- Datum: the gear's axis, z 0 at the wheel's lower face, mm.
- Second link of a servo's reduction: takes the motor's drive and passes it on. 20,000 a year, greased.
- Runs free on a fixed 2.5 steel pin. It rests on a boss 5.4 across at z 1.0; the gear above rests on it at z 5.6.
- Driven by a brass pinion: 10 teeth, module 0.4, 20°, shift +0.4, 13.2 away, z −0.5 to 2.9. Ratio 5.6:1, backlash 0.08.
- Drives a nylon wheel: 37 teeth, module 0.6, 25°, shift −0.2, 14.1 away on the same side, z 2.5 to 5.3. Ratio 3.7:1.
- Fixed parts stand 11.7 from the axis.
- 1,750 rpm unloaded; 0.06 N m at stall.

This gear turns fast under little load: 0.06 N m is about 6 N at the wheel and 20 N at the pinion. Plain acetal carries that and slides well on brass and steel. Both rows of teeth are moulded in one mould half, so that they run true to each other; the bore is then reamed to 2.53 mm for 0.03 mm of play on the pin.

The wheel has 56 teeth and is 2.1 mm wide, with a tip radius of 11.44 mm that clears the fixed parts. The 10-tooth pinion above it is 3.5 mm long and covers the next wheel's whole face.

A 1 mm recess under the wheel lets the boss reach inside, which saves height and leaves a web of 1.1 mm. The gear then bears on the boss by a small ring near the axis, where friction has little leverage.

CAD program (build123d, mm):

```python
"""First gear."""

import math
from collections import namedtuple
from build123d import *

DRAFT = 0.5
LEAD_IN, BLEND = 0.3, 0.5
Stage = namedtuple("Stage", "module pinion wheel shift pressure_angle backlash")
STAGE_1 = Stage(0.4, 10, 56, 0.4, 20, 0.08)
STAGE_2 = Stage(0.6, 10, 37, 0.2, 25, 0.08)
PINION_BACKLASH = 0.02


def run(height, draft=DRAFT):
    """How far a drafted wall leans over that height."""
    return height * math.tan(math.radians(draft))


WHEEL_1_W = 2.1
PINION_2_W = 3.5
WEB_1_T = 1.1
RIM_R = 8.6
PIN_D = 2.5
PIN_PLAY = 0.03  # the gears' bores are reamed


def level(z):
    return Plane.XY.offset(z)


def profile(points, x=0, y=0):
    """Half section of a round feature about the upright at x, y. A point is (radius, z), or (radius, z, blend) at a rounded corner."""
    with BuildSketch(Plane(origin=(x, y, 0), x_dir=(1, 0, 0), z_dir=(0, -1, 0))) as half:
        with BuildLine():
            Polyline(*[point[:2] for point in points], close=True)
        make_face()
        for radius, z, blend in (point for point in points if len(point) == 3):
            fillet(half.vertices().sort_by_distance((radius, z))[0], blend)
    return half.sketch


def bore(d, mouth, floor, x=0, y=0, taper=0):
    """Half section of a hole from z = mouth to z = floor, with a lead-in at its mouth."""
    r, lead = d / 2, math.copysign(LEAD_IN, floor - mouth)
    return profile([(0, mouth), (r + LEAD_IN, mouth), (r, mouth + lead), (r - run(abs(floor - mouth), taper), floor), (0, floor)], x, y)


def teeth(stage, count, shift, backlash, first):
    """Involute outline with full round roots; one tooth is centred on the angle first."""
    module, alpha, pitch = stage.module, math.radians(stage.pressure_angle), 360 / count
    base_r = module * count / 2 * math.cos(alpha)
    tip_r, root_r = module * (count / 2 + 1 + shift), module * (count / 2 - 1.25 + shift)

    def roll(r):
        return math.acos(min(base_r / r, 1))

    def half(r):
        return (math.pi / 2 + 2 * shift * math.tan(alpha) - backlash / module) / count + math.tan(alpha) - alpha - math.tan(roll(r)) + roll(r)

    def flank(r, side):
        return Vector(r, 0).rotate(Axis.Z, side * math.degrees(half(r)))

    def bottom(r):
        """How deep the round goes that leaves both flanks tangentially at r."""
        gap = math.pi / count - half(r)
        return r * math.cos(gap) - r * math.sin(gap) * (1 - math.sin(gap + roll(r))) / math.cos(gap + roll(r))

    foot_r = min((root_r + module * k / 200 for k in range(200)), key=lambda r: abs(bottom(r) - root_r))
    radii = [foot_r + (tip_r - foot_r) * k / 7 for k in range(8)]
    with BuildLine() as tooth:
        Spline(*[flank(r, -1) for r in radii])
        ThreePointArc(flank(tip_r, -1), (tip_r, 0), flank(tip_r, 1))
        Spline(*[flank(r, 1) for r in reversed(radii)])
        ThreePointArc(flank(foot_r, 1), Vector(root_r, 0).rotate(Axis.Z, pitch / 2), flank(foot_r, -1).rotate(Axis.Z, pitch))
    face = Face(Wire([edge.rotate(Axis.Z, first + k * pitch) for k in range(count) for edge in tooth.edges()]))
    return Sketch([face if face.normal_at().Z > 0 else -face])


def pinion_teeth(stage, toward):
    """A stage's pinion, with a tooth toward its wheel."""
    return teeth(stage, stage.pinion, stage.shift, PINION_BACKLASH, toward)


def wheel_teeth(stage, toward):
    """A stage's wheel, with a gap toward its pinion."""
    return teeth(stage, stage.wheel, -stage.shift, stage.backlash - PINION_BACKLASH, toward + 180 / stage.wheel)


recess = WHEEL_1_W - WEB_1_T
with BuildPart() as gear:
    extrude(wheel_teeth(STAGE_1, -90), WHEEL_1_W)
    extrude(level(WHEEL_1_W) * pinion_teeth(STAGE_2, -90), PINION_2_W)
    revolve(profile([(0, 0), (RIM_R, 0), (RIM_R - LEAD_IN, recess, BLEND), (0, recess)]), Axis.Z, mode=Mode.SUBTRACT)
    revolve(bore(PIN_D + PIN_PLAY, recess, WHEEL_1_W + PINION_2_W), Axis.Z, mode=Mode.SUBTRACT)

result = gear.part
```
